- Seals a 6 mm round cable in the socket of a plastic elbow on a servo motor, against splashing water from outside and liquid potting resin from inside.
- Datum: the socket's floor. The socket is 7.5 across there and 7.57 at 2 mm out, where a crimped metal ring closes the room.
- Goes in with the cable, floor end first.
- The cable does not slide in use; the metal ring takes its pull.
- 110 °C for the motor's life.
- One a motor, 20,000 a year.

The room is a ring about 0.77 mm thick between cable and socket. A sleeve with a 1 mm wall is squeezed by about a fifth there, enough to seal both ways without a lip. But rubber keeps its volume, and a sleeve of the room's full 2 mm would be too long: it would hold 40 mm³, and the room only 33. The cable's jacket would have to give way by 0.2 mm all round, which undoes the squeeze, or rubber would be forced out along the cable. So the sleeve is 1.5 mm long: it holds 30 mm³, and has room to lengthen, to about 1.8 mm, as it is squeezed. This fit still has to be tried.

The bore is 5.7 mm, so the sleeve grips the cable before it goes in. The outside is 7.7 mm. The length is 1.5 mm, 0.5 less than the room up to the metal ring; the ring keeps the rubber from creeping out. A taper of 0.3 over 0.5 mm at the leading end lets it enter the socket without being cut.

FKM keeps its squeeze at 110 °C. The sleeve is compression-moulded on a pin and parted at its outer end, so the flash stays off the sealing faces.

The model, in FreeCAD:

```python
"""Encoder grommet. A sleeve that is tight in the elbow and on the cable, shut in between the socket's floor and the crimp ring."""

import FreeCAD as App
import Part
from FreeCAD import Vector

EDGE = 0.3  # broken edges and small lead-ins
LEAD_IN = 0.5
ELBOW_SOCKET_D = 7.7
SLEEVE_L = 2  # of the sleeve's room, from the socket's floor to the crimp ring
SLEEVE_SPARE = 0.5  # the free sleeve is this much shorter, as it lengthens when squeezed
ENCODER_CABLE_D = 6


def half_section(*points):
    """The section of a round feature, from (radius, z) corners."""
    corners = [Vector(r, 0, z) for r, z in points]
    return Part.Face(Part.makePolygon(corners + corners[:1]))


bore, r, length = ENCODER_CABLE_D / 2 - 0.15, ELBOW_SOCKET_D / 2, SLEEVE_L - SLEEVE_SPARE
section = half_section((bore, 0), (r - EDGE, 0), (r, LEAD_IN), (r, length), (bore, length))
grommet = section.revolve(Vector(0, 0, 0), Vector(0, 0, 1), 360)

result = grommet
Part.show(result)
```
